The lift of a warehouse robot is driven by a long upright pinion. This housing holds the pinion's two bearings, hangs under the chassis and carries the gearbox below. 400 a year.

Heights are from the gearbox's output face, upward:

- Gearbox: four M6 threads, 13 deep, on an 80 mm circle at 45°; a spigot of 51.9 mm, 2 mm high.
- Bearings: two roller bearings, 25 × 52 × 15 mm, with lower faces at 4 and 25 mm. Their outer rings stand still.
- Chassis: a machined face at 31 mm, 104 mm across, with a 62 mm through hole that centres the housing. Four holes for M6 countersunk screws lie on an 80 mm circle at 0°, with screws from above.
- The pinion's teeth start at 42 mm.
- Radial load at the slip clutch's limit: 9.1 kN on the upper bearing and 7.4 kN, opposed, on the lower.

Everything that matters here is round and on one axis, so I turn it from 6061-T6 bar and mill only the screw holes.

A body of 100 mm diameter runs up to the chassis face at 31 mm. Above it a 61.94 mm pilot enters the 62 mm hole and ends at 40 mm, 2 mm below the teeth. The upper bearing sits mostly inside this pilot, where the wall is still 5 mm and the chassis backs it.

Both seats are 52.03 mm, a slip fit for retaining compound, since the outer rings do not turn. A 6 mm web between them, bored to 46 mm, sets their spacing. The lower seat runs 4 mm past its bearing and so also centres the gearbox's spigot.

Two sets of four screws share the 80 mm circle, 45° apart. Those from the chassis enter 16 mm deep M6 threads. Those for the gearbox go in from above, and their heads sink into 11 mm deep counterbores, clear of the chassis face.

The model, in CadQuery:

```python
"""Pinion cartridge. Holds the pinion's bearings and carries the gearbox; the origin is the gearbox's face."""

import cadquery as cq

CARTRIDGE_D, CARTRIDGE_PILOT, CARTRIDGE_PCD, CARTRIDGE_LOW, CARTRIDGE_TOP = 100, 62, 80, 97, 137
PINION_BEARINGS = (101, 122)
FLOOR_LOW = 130
PAD = 2
UNDER = FLOOR_LOW - PAD
NJ205 = (25, 52, 15)
SLIP = 0.03  # play of a standing ring, which retaining compound fills unless the ring is to float
PITCH = {3: 0.5, 4: 0.7, 5: 0.8, 6: 1, 8: 1.25, 12: 1.75}  # ISO 261 coarse
CLEAR = {3: 3.4, 4: 4.5, 5: 5.5, 6: 6.6, 8: 9, 12: 12.5}  # ISO 273 medium, but closer for M12

seat, r, pilot = (NJ205[1] + SLIP) / 2, CARTRIDGE_D / 2, CARTRIDGE_PILOT / 2 - 0.03
low, high = PINION_BEARINGS[0] + NJ205[2], PINION_BEARINGS[1]

# Flange and pilot
cartridge = (
    cq.Workplane("XY")
    .circle(r)
    .extrude(UNDER - CARTRIDGE_LOW)
    .edges("%CIRCLE")
    .chamfer(0.5)
    .faces(">Z")
    .workplane()
    .circle(pilot)
    .extrude(CARTRIDGE_TOP - UNDER)
    .faces(">Z")
    .edges()
    .chamfer(1)
)

# Bearing seats, with a shoulder between them
cartridge = (
    cartridge.faces(">Z")
    .workplane()
    .hole(2 * (seat - 3))
    .faces(">Z")
    .workplane()
    .hole(2 * seat, CARTRIDGE_TOP - high)
    .faces("<Z")
    .workplane()
    .hole(2 * seat, low - CARTRIDGE_LOW)
    .faces("<Z or >Z")
    .edges(cq.selectors.RadiusNthSelector(0))
    .chamfer(0.5)
)

# Blind tapped holes; the drill goes three pitches further
flange = cq.Workplane("XY", origin=(0, 0, UNDER - CARTRIDGE_LOW))
for d, depth in [(6, 16), (6 - PITCH[6], 16 + 3 * PITCH[6])]:
    cartridge = cartridge.copyWorkplane(flange).polarArray(CARTRIDGE_PCD / 2, 0, 360, 4).hole(d, depth)

# Counterbored screw holes
cartridge = (
    cartridge.copyWorkplane(flange)
    .polarArray(CARTRIDGE_PCD / 2, 45, 360, 4)
    .cboreHole(CLEAR[6], 11, 11)
)

result = cartridge
```
